Two 6.1 kg batteries stand end to end in the rear box of a mower that works on 45° banks and may roll over. Something must hold them down from above. Each is 181 mm long, 77 mm wide and flat on top, and their centres are 183 mm apart. Take the point midway between them, on their top face, as datum. Two upright M6 rods rise 187 mm to each side, on the batteries' long centreline. Terminals 14 mm across and 8 mm high stand 24 mm behind that line and must not be touched. Allow for twice the batteries' weight, 240 N, pushing upward. The box is damp at times. The yearly quantity is 1,000.

In a roll-over this part is a beam on two rods, 374 mm apart. Each battery pushes with 120 N, 95.5 mm from its rod, which bends the middle with 11.5 N m. A flat strip of 1.9 mm sheet, 26 mm wide, would see over 700 MPa and fold.

The same sheet with both edges turned up to 12 mm becomes a channel, and the stress drops to about 86 MPa. Laser-cut DC01 folds easily, and two bends cost little. The edges point up, so the smooth side lies on the battery cases.

Width is set by the terminals. They begin 17 mm behind the centreline and the channel ends at 13 mm, which leaves 4 mm. Powder coating adds some insulation, but spanners still need care here. The bar is 392 mm long, with a 6.6 mm hole 9 mm from each end.

The part in build123d (millimetres):

```python
"""Battery bar."""

import math
from build123d import *

BOX_T = 1.9
SKIN_R = 2
CLEAR = {3: 3.4, 4: 4.5, 5: 5.5, 6: 6.6, 8: 9, 10: 11}
BATTERY = (181, 77, 170)
BATTERY_XS = (-168, 15)
BATTERY_PLAY = 2
BATTERY_BAR = (26, 12)
BAR_BOLT_XS = [x + way * (BATTERY[0] / 2 + BATTERY_PLAY + 3) for x, way in zip(BATTERY_XS, (-1, 1))]


def polar(origin, length, angle):
    return origin[0] + length * math.cos(math.radians(angle)), origin[1] + length * math.sin(math.radians(angle))


def heading(a, b):
    return math.degrees(math.atan2(b[1] - a[1], b[0] - a[0]))


def beside(points, gap, closed=False):
    """The line that runs gap to the left of the given one."""
    out = []
    for k, point in enumerate(points):
        before = heading(points[k - 1], point) if k or closed else heading(point, points[1])
        after = heading(point, points[(k + 1) % len(points)]) if k < len(points) - 1 or closed else before
        half = ((after - before + 180) % 360 - 180) / 2
        radius = [point[2] - math.copysign(1, half) * gap] if len(point) > 2 else []
        out.append((*polar(point, gap / math.cos(math.radians(half)), before + half + 90), *radius))
    return out


def corner(before, point, after):
    """Where a corner's rounding starts, its middle and its end; a sharp corner three times."""
    if len(point) < 3:
        return point, point, point
    way = heading(before, point)
    half = ((heading(point, after) - way + 180) % 360 - 180) / 2
    back, bulge = point[2] * abs(math.tan(math.radians(half))), point[2] * (1 / math.cos(math.radians(half)) - 1)
    return polar(point, -back, way), polar(point, math.copysign(bulge, half), way + half + 90), polar(point, back, way + 2 * half)


def outline(points, plane=Plane.XY):
    """A face through corners (u, v) or (u, v, radius)."""
    corners = [corner(points[k - 1], p, points[(k + 1) % len(points)]) for k, p in enumerate(points)]
    with BuildSketch(plane) as face:
        with BuildLine():
            for k, (start, middle, end) in enumerate(corners):
                Line(corners[k - 1][2], start)
                if start != end:
                    ThreePointArc(start, middle, end)
        make_face()
    return face.sketch


def folded(points, t, plane):
    """The section of a bent sheet, which lies to the left of the points."""
    return outline(points + beside(points, t)[::-1], plane)


half, bend = BATTERY_BAR[0] / 2, SKIN_R + BOX_T
with BuildPart() as bar:
    extrude(folded([(-half, BATTERY_BAR[1]), (-half, 0, bend), (half, 0, bend), (half, BATTERY_BAR[1])], BOX_T, Plane.YZ), (BAR_BOLT_XS[1] - BAR_BOLT_XS[0]) / 2 + 9, both=True)
    with GridLocations(BAR_BOLT_XS[1] - BAR_BOLT_XS[0], 0, 2, 1):
        Hole(CLEAR[6] / 2)

result = bar.part
```
